The tilting shaft of a camera head ends its travel when a metal foot swings against a 6 mm rib in the housing, and something has to soften that contact on each face of the rib. The foot's flat runs from 14.5 to 29 mm from the shaft's axis and is 10 mm wide. At the stop, 46° from level, it stands parallel to the rib and 1.5 mm off it; at 45°, the end of normal travel, it must not touch. The drive presses with 5 N m, at worst 10. Grease may reach the place. Each head has two, so 300 are wanted yearly.

A flat pad is enough, because the foot lands parallel to the rib. Its thickness follows from the gap: 1.5 mm. One degree before the stop, the foot is only about 0.27 mm clear at the pad's inner end, so a noticeably thicker pad would rub in normal travel.

The pad is 13 × 10 mm, nearly the whole of the foot, centred 21.75 mm from the axis. 5 N m is then 230 N over 130 mm², or 1.8 MPa, and 10 N m gives 3.5 MPa. A smaller pad would only raise that.

NBR withstands the grease. The pads are laser-cut from sheet, with 0.5 mm corners, and need no tool. They are glued to the rib, where the contact presses them on.

The part in CadQuery (millimetres):

```python
"""Buffer."""

import cadquery as cq

BUFFER_L, BUFFER_W, BUFFER_T = 13, 10, 1.5


result = (
    cq.Workplane("XY")
    .box(BUFFER_L, BUFFER_W, BUFFER_T, centered=(True, True, False))
    .edges("|Z")
    .fillet(0.5)
)
```
